Design the winding for one pole of an eight-pole stepper motor, of which 160,000 are needed a year. The pole's neck is 10 mm wide and 64 mm long; insulation adds 0.95 mm at each side, growing to 1.23 mm at mid-length, and 1.2 mm at each end. Seen along the shaft with the pole on +y, the slots beside it run from about 29 to 37 mm off the axis, and the neighbouring poles' coils take the other half of each slot. At the ends there is 7 mm of height above the iron. Both wire ends must finish at the rear, on 1.2 mm solder pins at x ±12.7, y 36.1. At 4.24 A the pole needs at least 125 ampere-turns with no more than 4 W of loss when cold. A needle lays the wire through a 3.2 mm slot mouth, and insulation is class B.

125 / 4.24 gives 29.5, so the coil has 30 turns. Enamelled copper of 0.8 mm, 0.83 mm over the enamel, makes a mean turn of about 0.17 m. The coil is then close to 0.18 ohm, and 4.24² × 0.18 = 3.2 W.

The turns lie in six layers of 5, 4, 5, 5, 6 and 5, wound toward the bore and back, to follow the wedge shape of the half slot. The first layer's wires are centred 6.65 mm from the pole's middle. The last one ends near 11.3 mm and leaves about 2 mm to the next coil. Above the iron the layers reach 6.5 mm, inside the 7 mm allowed.

Each turn steps to the next row at the front end, away from the pins, so the wires lie straight and parallel in the slot. The start lead runs along the yoke, out of the way of later turns. Both ends wrap round their pins before soldering.

The part in build123d (millimetres):

```python
"""Coil."""

import math
from build123d import *

SHEET = 0.5
STATOR_SHEETS = 128  # the die gauges the strip and parts the pack at 64 +-0.25
STACK = STATOR_SHEETS * SHEET
POLES = 8
NECK = 10  # neck and shoe carry the magnet's and the coil's flux together
TERMINAL_D = 1.2
TERMINAL_AT, TERMINAL_PITCH = 38.2, 4.2
WIRE, WIRE_OVERALL = 0.8, 0.83  # bare, and over its enamel
WIRE_PITCH = 0.85
COIL_SIDE = NECK / 2 + 1.65  # first layer, from the pole's middle
COIL_END = 1.8  # first layer, beyond the stack
COIL_R = 1.2
LEAD_ROW = 35.35  # the start lead lies along the yoke
LAYER_TURNS = [5, 4, 5, 5, 6, 5]  # wound toward the bore and back by turns
CROSSOVER, CROSSOVER_R = 6, 5  # where each turn steps over to the next row, at the front end
WRAP_R = (TERMINAL_D + WIRE_OVERALL) / 2  # each end is wrapped round its terminal
WRAP_AT, WRAP_PITCH, WRAP_HALVES = 4.9, 0.9, 3


def tan(degrees):
    return math.tan(math.radians(degrees))


def turned(point, degrees):
    c, s = math.cos(math.radians(degrees)), math.sin(math.radians(degrees))
    return (point[0] * c - point[1] * s, point[0] * s + point[1] * c)


START_TERMINAL, FINISH_TERMINAL = [turned((way * TERMINAL_PITCH / 2, TERMINAL_AT), way * 180 / POLES) for way in (1, -1)]


def wrap(source, terminal, way):
    """From source on to a terminal and up it, in half turns; way is 1 for anticlockwise. Each corner and its bend radius."""
    centre = Vector(*terminal, source.Z)
    reach = source - centre
    out = reach.normalized().rotate(Axis.Z, way * math.degrees(math.acos(WRAP_R / reach.length))) * WRAP_R
    rise = Vector(0, 0, WRAP_PITCH / 2)
    radius = math.hypot(WRAP_R, rise.Z / 2)
    ahead = out.normalized().rotate(Axis.Z, way * 90) * radius
    corners = []
    for half in range(WRAP_HALVES):
        corners += [(centre + out + ahead, radius), (centre - out + ahead + rise, radius)]
        centre, out, ahead = centre + rise, -out, -ahead
    return [*corners, (centre + out + ahead.normalized() * WIRE / 2, 0)]


def winding():
    """The wire's way round the pole on +y, from terminal to terminal: each corner and its bend radius; z = 0 is the stack's middle."""
    def corner(side, layer, end, level, y):
        at = Vector(side * (COIL_SIDE + layer * WIRE_PITCH), y, end * (STACK / 2 + COIL_END + level * WIRE_PITCH))
        return at, COIL_R + min(layer, level) * WIRE_PITCH

    y, top = LEAD_ROW, STACK / 2 + WRAP_AT
    start = Vector(START_TERMINAL[0] + WRAP_R, START_TERMINAL[1] - WRAP_R, top)
    on_row = Vector(start.X + (y - start.Y) * CROSSOVER / WIRE_PITCH, y, top)
    corners = [*reversed(wrap(start, START_TERMINAL, -1)), (start, CROSSOVER_R), (on_row, CROSSOVER_R), (Vector(-COIL_SIDE, y, top), COIL_R), corner(-1, 0, -1, 0, y)]
    for layer, turns in enumerate(LAYER_TURNS):
        for turn in range(turns):
            z, before, y = corners[-1][0].Z, y, y - WIRE_PITCH * (-1) ** layer
            climb = turn == turns - 1  # a layer's last corner lifts the wire on to the next
            corners += [(Vector(-CROSSOVER / 2, before, z), CROSSOVER_R), (Vector(CROSSOVER / 2, y, z), CROSSOVER_R),
                        corner(1, layer, -1, layer, y), corner(1, layer, 1, layer, y), corner(-1, layer, 1, layer, y), corner(-1, layer, -1, layer + climb, y)]
    finish = Vector(corners[-3][0].X, y, top)  # the last turn leaves the slot for its terminal
    return [*corners[:-3], (finish, COIL_R), *wrap(finish, FINISH_TERMINAL, -1)]


def wire_bends():
    """For each bend of the winding: where it begins and ends, the wire's heading before and after it, and its radius."""
    corners = winding()
    for (last, _), (at, radius), (following, _) in zip(corners, corners[1:], corners[2:]):
        before, after = (at - last).normalized(), (following - at).normalized()
        reach = radius * tan(before.get_angle(after) / 2)
        yield at - before * reach, at + after * reach, before, after, radius


(start, _), (second, _), *_, (finish, _) = winding()
at, runs = start, []
for enter, leave, heading, _, _ in wire_bends():
    if (enter - at).length > 1e-6:
        runs.append(Edge.make_line(at, enter))
    runs.append(Edge.make_tangent_arc(enter, heading, leave))
    at = leave
with BuildPart() as coil:
    with BuildSketch(Plane(start, z_dir=second - start)):
        Circle(WIRE_OVERALL / 2)
    sweep(path=Wire([*runs, Edge.make_line(at, finish)]))

result = coil.part
```
